This is the right-hand lever of a small air gripper. It turns 20° on a fixed pivot and carries the user's jaw. 6,000 a year.

Datum: the pivot axis, finger open; x outward, z up, y to the back from mid-plane.
- Pivot shaft: 3.97 mm in the rear half, 2.97 mm in front, with 9.86 mm between its thrust faces. A fixed lug, 3.2 mm thick and 2.5 mm in radius, holds it at mid-plane and comes from the inside.
- Drive roller, 3.97 mm across, at x = −8.25. It moves from z = −5.25 (open) to −8.16 (closed). Only y = 0 to 2.7 is free there.
- Second roller, 5.2 mm across and 3.2 mm wide, at x = 4.5, z = −4, on a 3.015 mm axle 6 mm long. A flat wing pushes it up from below.
- Closing, each roller brings 52 N, at worst 104 N. Opening, the drive roller pushes up with 60 N, at worst 121 N.
- Jaw: two M3 screws from the front, 10.4 and 17.4 mm up from the pivot, on a line that leans 15° outward and passes 1.4 mm outside the pivot. Grip 23.5 N at 20 mm.
- Smallest bore that can be ground: 3 mm.

The lever has to reach two rollers and straddle a lug, so it becomes a forked hub with an arm inward, a heel outward and a shank on top. From bar that is many set-ups; at 6,000 a year I cast it in stainless 420, then machine, harden and grind it, since the drive roller and the shaft run directly on it.

The hub is 9.8 mm wide, which leaves 0.06 mm of side play, and its fork is 3.7 mm wide for the 3.2 mm lug. The arm is 2.2 mm thick and starts 0.2 mm behind mid-plane. Its open slot is 4 mm wide, 0.03 mm over the roller, and its round end is relieved by 0.05 mm so that the grinding wheel runs out. The prongs thicken toward the root, where the bending grows.

The heel's eyes have a radius of 2.3 mm, inside the roller's 2.6 mm, so the wing touches only the roller. This leaves 0.8 mm under the axle; the load bears upward, away from it. The shank is 5.2 × 9 mm, with 1.1 mm beside each M3 thread.

CAD program (build123d, mm):

```python
"""Right finger, about its pivot axis. It is drawn at mid-stroke: turned 10 degrees toward closed from the brief's open position, so its shank leans 5 degrees here, not 15."""

from math import acos, atan2, cos, hypot, radians, sin, tan
from build123d import *

lead_in = 0.3
edge_break = 0.2
open_angle, closed_angle = 15, -5
swing = open_angle - closed_angle
mid_lean = (open_angle + closed_angle) / 2
finger_l, finger_w, finger_in, finger_out, finger_edge = 22.2, 9, 1.2, 4, 0.3
jaw_d, jaw_sink, jaw_first, jaw_pitch = 3, 3.3, 4.8, 7  # M3 x 0.5 for the user's jaws
hub_w, hub_in, hub_out, hub_top, hub_crown = 9.8, 4.4, 5.3, 3.1, 3.7
hub_corner, root_r, root_in, root_top = 0.6, 0.8, 1.4, 3.5
ear_top, ear_t = 2.2, 1.2
hub_bottom, hub_nose = 5.2, 0.6
heel_out, heel_top, heel_bottom, heel_half, heel_front = 8.5, 0.2, 6.3, 3.15, 0.7
fork_w, fork_r, fork_rise, fork_fillet, fork_reach = 3.7, 2.8, 25, 0.5, 25
roller_x = 4.5
roller_drop = 4
roller_d = 5.2
roller_room = 0.3
axle_d = 3
arm_l, arm_drop, arm_prong, arm_gap, arm_t = 10.4, 6.6, 2.1, 0.2, 2.2
arm_slot_w, arm_slot_end, arm_knee, arm_root, arm_tip_r = 4, 6.9, 4.6, 1, 0.5
arm_relief = 0.05  # the slot's round end lies deeper than its ground flanks, so that the wheel runs out and leaves no step
arm_relief_x = arm_slot_end - (arm_relief * (arm_slot_w + arm_relief)) ** 0.5
shaft_d = 3
journal_d = 4


def swung(x, z, angle):
    """A point of the right finger, turned toward the closed side."""
    a = radians(angle)
    return x * cos(a) - z * sin(a), x * sin(a) + z * cos(a)


roller_at = swung(roller_x, -roller_drop, swing / 2)
HUB = Plane.XZ.rotated((0, -swing / 2, 0))
SHANK = Plane.XZ.rotated((0, mid_lean, 0))


def corner(sketch, point):
    return sketch.vertices().sort_by_distance(point)[0]


def tangent_from(point, r, side, centre=(0, 0)):
    """Where a line from the point touches a circle; side 1 is anticlockwise from the point."""
    x, y = point[0] - centre[0], point[1] - centre[1]
    a = atan2(y, x) + side * acos(r / hypot(x, y))
    return centre[0] + r * cos(a), centre[1] + r * sin(a)


def on_shank(across, height):
    """Where a face of the shank reaches that height beside the upright hub."""
    return across / cos(radians(open_angle)) + height * tan(radians(open_angle)), height


def fork_rooms():
    """The two rooms between a finger's prongs at mid-stroke: one open inward for the lug, one open downward for the side roller."""
    x, z = roller_at
    r = roller_d / 2 + roller_room
    roof, lintel = swung(0, fork_r, -fork_rise), z + r - fork_fillet
    with BuildSketch(Plane.XZ) as for_lug:
        Polygon((-fork_reach, -fork_r), (x, -fork_r), (x, lintel), (0, lintel), roof,
                (-fork_reach, roof[1] + (roof[0] + fork_reach) * tan(radians(fork_rise))), align=None)
        Circle(fork_r)
    with BuildSketch(Plane.XZ) as for_roller:
        with Locations(roller_at):
            Circle(r)
            Rectangle(2 * r, fork_reach, align=(Align.CENTER, Align.MAX))
    rooms = []
    for outline in (for_lug, for_roller):
        with BuildPart() as room:
            extrude(outline.sketch, amount=fork_w / 2, both=True)
            fillet([e for side in room.faces().filter_by(Plane.XZ) for e in side.edges()], fork_fillet)
        rooms.append(room.part)
    return rooms


def arm_outline(slot_w):
    """The inner arm at mid-stroke, with its open slot for the centre roller. Both prongs thicken toward their roots."""
    top, bottom, slope = -fork_r, -arm_drop - arm_slot_w / 2 - arm_prong, tan(radians(swing / 2))
    knee = (-arm_knee, bottom - (arm_l - arm_knee) * slope)
    with BuildSketch() as arm:
        Polygon((-arm_l, top - (arm_l - arm_slot_end) * slope), (-arm_l, bottom), knee, (arm_root, -hub_bottom), (arm_root, top), (-arm_slot_end, top), align=None)
        fillet(corner(arm, knee), arm_slot_w / 2)
        with Locations((-arm_l, -arm_drop)):
            SlotCenterToCenter(2 * (arm_l - arm_slot_end), slot_w, mode=Mode.SUBTRACT)
        with Locations((-arm_relief_x, -arm_drop)):
            Circle(slot_w / 2 + arm_relief, mode=Mode.SUBTRACT)
        fillet(arm.vertices().group_by(Axis.X)[0], arm_tip_r)
    return arm.sketch


def finger_blank(back):
    """Shank, forked hub, heel and arm, without holes. back is 1 or -1: the side in y that faces the gripper's back."""
    inner, outer = on_shank(-finger_in, root_top), on_shank(finger_out, heel_top)
    shoulder, nose = (hub_out, heel_top), (hub_out, -hub_nose)
    waist = tangent_from(nose, hub_crown, -1)
    axle, eye_r, foot = (roller_x, -roller_drop), heel_bottom - roller_drop, (waist[0], -hub_bottom)
    fork, arm = fork_rooms(), arm_outline(arm_slot_w)
    with BuildPart() as shank:
        with BuildSketch(SHANK):
            with Locations((-finger_in, finger_l)):
                Rectangle(finger_in + finger_out, finger_l - finger_in, align=(Align.MIN, Align.MAX))
        extrude(amount=finger_w / 2, both=True)
        chamfer([e for e in shank.edges() if e.center().Z > hub_top], finger_edge)
    with BuildPart() as hub:
        with BuildSketch(HUB) as cheek:
            Polygon((-hub_in, -hub_bottom), foot, waist, nose, shoulder, tangent_from(shoulder, hub_crown, 1), (0, hub_top), (-hub_in, hub_top), align=None)
            Circle(hub_crown)
            fillet(cheek.vertices().group_by(Axis.X)[0], hub_corner)
        extrude(amount=hub_w / 2, both=True)
        # The rear cheek has a square shoulder
        with BuildSketch(HUB.offset(-back * hub_w / 2)) as ear:
            Rectangle(hub_out, ear_top, align=(Align.MIN, Align.MIN))
            fillet(corner(ear, (hub_out, ear_top)), hub_corner)
        extrude(amount=back * ear_t)
        sides = hub.faces().filter_by(Plane.XZ).sort_by(Axis.Y)
        chamfer(sides[0].edges() + sides[-1].edges(), edge_break)
    with BuildPart() as heel:
        with BuildSketch(HUB.offset(-heel_front)):
            with Locations((roller_x, heel_top)):
                Rectangle(heel_out - roller_x, heel_top + heel_bottom, align=(Align.MIN, Align.MAX))
        extrude(amount=heel_front + heel_half)
        chamfer(heel.faces().sort_by(Axis.X)[-1].edges(), edge_break)
    with BuildPart() as blank:
        add([hub.part, shank.part, heel.part])
        # Blends at the shank's root
        with BuildSketch(HUB) as root:
            Polygon((-root_in, 0), nose, shoulder, outer, on_shank(finger_out, 2 * hub_top), on_shank(-finger_in, 2 * hub_top), inner, (-root_in, root_top), align=None)
            fillet([corner(root, inner), corner(root, outer)], root_r)
        extrude(amount=finger_w / 2 - finger_edge, both=True)
        # Eyes for the side roller's axle
        with BuildSketch(HUB):
            Polygon((0, -hub_bottom), foot, axle, tangent_from(nose, eye_r, -1, axle), nose, (0, 0), align=None)
            with Locations(axle):
                Circle(eye_r)
        extrude(amount=heel_half, both=True)
        add(fork, mode=Mode.SUBTRACT)
        extrude(Plane.XZ.offset(-arm_gap) * arm, amount=arm_t, dir=(0, 1, 0))
    return blank.part


def jaw_holes(across):
    """The mouths of a finger's two jaw threads, each with its z out of the metal: across the shank, or from its front."""
    places = (finger_l - jaw_first, finger_l - jaw_first - jaw_pitch)
    if across:
        return [Plane(SHANK.from_local_coords((finger_out, along, 0)), z_dir=SHANK.x_dir) for along in places]
    return [Plane(SHANK.from_local_coords(((finger_out - finger_in) / 2, along, finger_w / 2)), z_dir=SHANK.z_dir) for along in places]


across = False
back = 1

blank = finger_blank(back)
with BuildPart() as finger:
    add(blank)
    for side, d in ((back, journal_d), (-back, shaft_d)):
        with Locations(Plane((0, side * hub_w / 2, 0), z_dir=(0, side, 0))):
            CounterSinkHole(d / 2, d / 2 + lead_in, hub_w / 2, 90)
    with Locations(Plane.XZ * Pos(roller_at)):
        Cylinder(axle_d / 2, hub_w, mode=Mode.SUBTRACT)
    with Locations(*jaw_holes(across)):
        CounterSinkHole(jaw_d / 2, jaw_sink / 2, finger_w, 90)

result = finger.part
```
